Unless a breaker is open, nobody may release its closing spring. A cam on the release shaft enforces this, and also stops the winding motor while the shaft is turned.

Angles run anticlockwise from the right, seen from the front, at rest. The shaft turns clockwise by up to 32 degrees; 15 would release the spring.
- The shaft is 10 mm thick, with a 3 mm cross hole at 50 degrees. A 20 mm pin fits it.
- A lever 5 mm thick holds its nose at -60 degrees, resting at 16 mm radius. It must stop the shaft after 5 degrees. The open breaker lifts it to 21.4 mm, and it must then let the shaft turn fully. Let down again as the breaker closes, it must not drop in until the shaft returns.
- A switch button at 140 degrees touches at 18 mm radius. It must be pressed in by 2 mm from 16 degrees of turn onward, but not in the first 4.
- Worst push on the nose: 520 N.
- 600 a year, for 10,000 operations.

Both jobs depend on the angle of one shaft, so one flat cam does them, laser-cut from 8 mm S355 and zinc-plated.

The stop is a radial step from 16 to 20 mm at -55 degrees, 5 degrees from the lever's nose. It meets the nose over 4 x 5 mm, so 520 N gives 26 MPa. Behind the step the rim stays at 20 mm for 32 degrees. The lifted nose clears it by 1.4 mm. Let down while the shaft is still turned, the nose lands on the rim and can't drop in early.

On the other side the rim is 18 mm under the button, climbs to 20 mm between 4 and 16 degrees of turn, and stays there to 36. The motor's circuit thus stays open for as long as the shaft is held turned.

Elsewhere the cam is a plain 20 mm hub. The cross hole comes out there on both sides, and the pin ends flush. It is drilled in a jig that locates on the step, since the angle between the two sets the 5 degrees.

The model, in CadQuery:

```python
"""Lockout cam. During a closing the lever's nose rides on the tooth's back, and drops in once the half shaft has returned."""

from math import cos, radians, sin
import cadquery as cq


def polar(radius, angle):
    return (radius * cos(radians(angle)), radius * sin(radians(angle)))


HALF_D = 10
FLAG_SWING = 32
LOCKOUT_R = 20
LOCKOUT_LAND = 16
LOCKOUT_TOOTH = -55
LOCKOUT_HUB_D = 20
LOCKOUT_CAM_T = 8
LOCKOUT_PIN_D = 3
LOCKOUT_PIN_ANGLE = 50
MOTOR_LOBE_LOW, MOTOR_LOBE_ANGLE, MOTOR_LOBE_RAMP = 18, 140, (4, 16)


def arc(radius, start, end):
    """The middle and end points of an arc about the z axis."""
    return polar(radius, (start + end) / 2), polar(radius, end)


def cross_drill(d, z, angle=0):
    """A hole across the z axis."""
    plane = cq.Plane(origin=(0, 0, z), xDir=(0, 0, 1), normal=(*polar(1, angle), 0))
    return cq.Workplane(plane).circle(d / 2).extrude(LOCKOUT_R, both=True)


foot, crest = [MOTOR_LOBE_ANGLE + turn for turn in MOTOR_LOBE_RAMP]
hub_r = LOCKOUT_HUB_D / 2
land_start = LOCKOUT_TOOTH - 30
tooth_end = LOCKOUT_TOOTH + FLAG_SWING
lobe_start = MOTOR_LOBE_ANGLE - 15
lobe_end = foot + FLAG_SWING

cam = (
    cq.Workplane("XY")
    # land and tooth
    .moveTo(*polar(hub_r, land_start))
    .lineTo(*polar(LOCKOUT_LAND, land_start))
    .threePointArc(*arc(LOCKOUT_LAND, land_start, LOCKOUT_TOOTH))
    .lineTo(*polar(LOCKOUT_R, LOCKOUT_TOOTH))
    .threePointArc(*arc(LOCKOUT_R, LOCKOUT_TOOTH, tooth_end))
    .lineTo(*polar(hub_r, tooth_end))
    .threePointArc(*arc(hub_r, tooth_end, lobe_start))
    # motor lobe
    .lineTo(*polar(MOTOR_LOBE_LOW, lobe_start))
    .threePointArc(*arc(MOTOR_LOBE_LOW, lobe_start, foot))
    .lineTo(*polar(LOCKOUT_R, crest))
    .threePointArc(*arc(LOCKOUT_R, crest, lobe_end))
    .lineTo(*polar(hub_r, lobe_end))
    .threePointArc(*arc(hub_r, lobe_end, land_start + 360))
    .close()
    # bore for the half shaft
    .moveTo(0, 0)
    .circle(HALF_D / 2)
    .extrude(LOCKOUT_CAM_T)
    .cut(cross_drill(LOCKOUT_PIN_D, LOCKOUT_CAM_T / 2, LOCKOUT_PIN_ANGLE))
)

result = cam
```
